- Streamlined cover under a helicopter's rear belly, round a video antenna that must transmit through it.
- Datum: mast axis, x forward, y left, z up from the ground.
- Antenna: 56 mm across at most, hanging at x −690, y 0, down to z 275. It comes through a 70 mm hole in the belly, which is open to the engine bay above.
- Belly: supplied as a surface. Its keel rises from about z 374 at x −412 to z 427 at x −790. The cover is glued to it.
- Ahead, the belly is cut away from x −372 forward for the landing gear.
- Keep at least 230 mm above the ground.
- Air at 28 m/s from ahead, rain, grass and stones.
- Six a year.

Radio waves have to get out, so metal is ruled out. The top edge must follow a doubly curved belly, and at six a year printing gives that without a tool. PA12 with a 3 mm wall is tough enough for grass and stones.

The floor lies at z 254; inside, the antenna's tip has 18 mm of air. The body is 164 mm wide round the antenna, with a full round stern, and narrows toward the front. There the floor sweeps up to meet the belly at about x −415. A round bulge, 114 mm across, stands on the left near the front and reaches down to z 257.

The top is open and trimmed 0.1 mm clear of the belly's surface, which leaves an even glue line all round. It is printed standing on end, then painted.

Rain, fuel or oil that runs down past the antenna lands in the cover, which without a drain could hold over 4 litres. Two 6 mm holes through the floor let it out: one at x −600, y 0, and one in the bulge at x −478, y 22. The bulge's floor is a low spot of its own, 7 mm deep, and would keep over 60 ml if only the main floor had a hole.

The part in CadQuery (millimetres):

```python
"""Rear fairing."""

import math
import cadquery as cq

SKIN = 3
POD_ROWS = [
    (-860, 432, (35, 434), (72, 470), (80, 550, 25), (66, 592), (48, 606), (36, 622), (30, 642), (17, 652), 653),
    (-830, 430, (38, 432), (78, 468), (86, 550, 26), (72, 594), (52, 610), (39, 626), (32, 645), (18, 655), 656),
    (-785, 426, (50, 428), (102, 464), (118, 550, 28), (100, 598), (76, 620), (56, 638), (42, 655), (22, 665), 667),
    (-755, 423, (62, 425), (125, 460), (148, 550, 32), (130, 618), (106, 652), (82, 678), (58, 696), (30, 705), 708),
    (-725, 419, (74, 421), (150, 457), (180, 550, 38), (165, 660), (142, 730), (112, 772), (78, 796), (40, 808), 812),
    (-688, 414, (88, 417), (178, 453), (214, 550, 44), (204, 705), (184, 800), (148, 856), (102, 886), (52, 900), 904),
    (-640, 408, (104, 411), (210, 448), (252, 550, 48), (240, 725), (212, 830), (168, 888), (114, 920), (58, 934), 938),
    (-560, 396, (125, 400), (255, 442), (302, 550, 50), (276, 735), (238, 848), (180, 906), (120, 936), (60, 951), 955),
    (-470, 383, (145, 387), (298, 436), (350, 550, 50), (316, 740), (252, 858), (184, 912), (124, 950), (62, 971), 975),
    (-345, 365, (168, 369), (348, 428), (408, 550, 50), (368, 735), (278, 862), (190, 905), (130, 975), (66, 1001), 1005),
    (-230, 354, (185, 358), (385, 422), (452, 550, 50), (408, 730), (300, 862), (200, 908), (148, 1000), (74, 1030), 1034),
    (-120, 348, (195, 352), (410, 418), (482, 550, 50), (436, 728), (318, 864), (216, 914), (168, 1028), (84, 1056), 1059),
    (0, 345, (200, 349), (424, 416), (498, 550, 50), (452, 728), (328, 866), (226, 918), (172, 1040), (88, 1061), 1062),
    (110, 345, (200, 349), (428, 416), (503, 550, 50), (458, 728), (332, 868), (220, 918), (150, 1038), (78, 1058), 1059),
    (200, 347, (200, 351), (428, 418), (504, 550, 50), (460, 728), (334, 868), (206, 916), (142, 992), (74, 1014), 1016),
    (290, 351, (200, 355), (426, 420), (502, 550, 50), (460, 728), (334, 870), (200, 908), (134, 950), (70, 965), 967),
    (372, 357, (200, 361), (422, 424), (497, 550, 50), (460, 728), (330, 872), (196, 894), (128, 920), (66, 933), 936),
    (560, 378, (196, 382), (404, 438), (476, 550, 48), (450, 720), (312, 860), (182, 834), (118, 872), (60, 891), 895),
    (748, 408, (180, 412), (368, 462), (430, 550, 44), (410, 696), (280, 828), (168, 764), (108, 802), (55, 829), 833),
    (850, 444, (160, 447), (325, 484), (382, 565, 38), (360, 683), (246, 780), (150, 734), (96, 769), (48, 788), 792),
    (940, 484, (128, 487), (255, 515), (302, 582, 30), (286, 668), (194, 728), (122, 708), (78, 731), (39, 743), 746),
    (1005, 526, (90, 528), (174, 548), (206, 598, 21), (190, 654), (134, 686), (88, 685), (56, 694), (28, 699), 700),
    (1042, 563, (50, 564), (95, 577), (113, 608, 12), (102, 638), (74, 654), (50, 657), (31, 660), (15, 662), 662),
    (1055, 600, (10, 600), (19, 603), (23, 612, 3), (21, 619), (15, 622), (10, 623), (6, 624), (3, 624), 624),
]


def hermite(knots, values, s):
    """A curve through the values that never overshoots them."""
    k = min(max(sum(knot <= s for knot in knots) - 1, 0), len(knots) - 2)
    rate = lambda i: [(b - a) / (knots[i + 1] - knots[i]) for a, b in zip(values[i], values[i + 1])]
    slope = lambda i: rate(0) if i == 0 else rate(i - 1) if i == len(knots) - 1 else [2 * p * q / (p + q) if p * q > 0 else 0 for p, q in zip(rate(i - 1), rate(i))]
    h = knots[k + 1] - knots[k]
    t = (s - knots[k]) / h
    return [(1 + 2 * t) * (1 - t) ** 2 * a + t * (1 - t) ** 2 * h * p + t * t * (3 - 2 * t) * b + t * t * (t - 1) * h * q for a, b, p, q in zip(values[k], values[k + 1], slope(k), slope(k + 1))]


def blend(points, u):
    """The cubic B-spline that a list of points steers, at u."""
    i, t = math.floor(u), u % 1
    weights = ((1 - t) ** 3 / 6, (3 * t ** 3 - 6 * t * t + 4) / 6, (-3 * t ** 3 + 3 * t * t + 3 * t + 1) / 6, t ** 3 / 6)
    return [sum(w * p for w, p in zip(weights, column)) for column in zip(*(points(i + k) for k in (-1, 0, 1, 2)))]


POD_NET = [[x, 0, keel, *bottom, *bilge, beam - 0.1 * band, mid - band, beam, mid, beam, mid + band, *flank, *shoulder, *foot, *side, *ridge, 0, crown]
           for x, keel, bottom, bilge, (beam, mid, band), flank, shoulder, foot, side, ridge, crown in POD_ROWS]
POD_RUN = [0]
for a, b in zip(POD_NET, POD_NET[1:]):
    POD_RUN.append(POD_RUN[-1] + math.hypot(b[0] - a[0], 0.7 * max(abs(q - p) for p, q in zip(a[1:], b[1:]))))
POD_STEPS = 56
POD_STATIONS = [hermite(POD_RUN, POD_NET, k * POD_RUN[-1] / POD_STEPS) for k in range(POD_STEPS + 1)]


def pod_station(k):
    if 0 <= k <= POD_STEPS:
        return POD_STATIONS[k]
    end, inner = (0, 1) if k < 0 else (POD_STEPS, POD_STEPS - 1)
    return [2 * a - b for a, b in zip(POD_STATIONS[end], POD_STATIONS[inner])]


def pod_point(u, v):
    """The outside of the pod: u runs from the keel (0) up the right side to the crown (11) and on down the left, v from the tail (0) to the nose."""
    x, *net = blend(pod_station, v)
    corner = lambda i: (-net[2 * (i % 22)], net[2 * (i % 22) + 1]) if i % 22 <= 11 else (net[2 * (22 - i % 22)], net[2 * (22 - i % 22) + 1])
    return cq.Vector(x, *blend(corner, u))


def pod_normal(u, v):
    return (pod_point(u, v + 0.01) - pod_point(u, v - 0.01)).cross(pod_point(u + 0.01, v) - pod_point(u - 0.01, v)).normalized()


def pod_ring(v, depth, x=None):
    """The section at v that lies depth under the outside, flattened to x if given."""
    points = [pod_point(u / 2, v) - pod_normal(u / 2, v) * depth for u in range(44)]
    if x is not None:
        points = [cq.Vector(x, p.y, p.z) for p in points]
    return cq.Wire.assembleEdges([cq.Edge.makeSpline(points, periodic=True, parameters=list(range(45)))])


def pod_body(depth=0):
    """The solid that lies depth under the outside."""
    tail = pod_ring(0, depth, pod_point(0, 0).x + 0.5 * depth)
    nose = pod_ring(POD_STEPS, depth, pod_point(0, POD_STEPS).x - depth)
    return cq.Workplane(obj=cq.Solid.makeLoft([tail, *(pod_ring(v, depth) for v in range(1, POD_STEPS)), nose]))


def rear_fairing_body(wall):
    x0, half, floor = -790 + wall, 82 - wall, 254 + wall
    bow, tip = -415 - wall, 40 - wall
    boat = (
        cq.Workplane("XY", origin=(0, 0, floor))
        .polyline([(x0, half), (-560, half), (bow, tip), (bow, -tip), (-560, -half), (x0, -half)])
        .close()
        .extrude(480 - floor)
        .edges("|Z").edges(cq.selectors.BoxSelector((-561, -100, 200), (-559, 100, 500)))
        .fillet(250)
        .edges("|Z").edges(">X")
        .fillet(25)
        .edges("|Z").edges("<X")
        .fillet(half - 1)
    )
    front = -412 - 1.5 * wall
    keel = (
        cq.Workplane("XZ")
        .polyline([(-800, floor), (-505 - wall, floor), (front, 372), (front, 490), (-800, 490)])
        .close()
        .extrude(100, both=True)
        .edges("|Y").edges("<Z").edges(">X")
        .fillet(170)
    )
    bulge = cq.Workplane("XY", origin=(-478, 22, floor + 3)).circle(57 - wall).extrude(480 - floor - 3)
    return boat.intersect(keel).union(bulge)


DRAIN_D, DRAINS = 6, [(-600, 0), (-478, 22)]  # x, y: in the main floor, and in the bulge's, which lies lower than the floor beside it

drains = cq.Workplane("XY", origin=(0, 0, 250)).pushPoints(DRAINS).circle(DRAIN_D / 2).extrude(15)

result = (
    rear_fairing_body(0)
    .cut(rear_fairing_body(SKIN))
    .cut(pod_body(-0.1))
    .cut(drains)
)
```
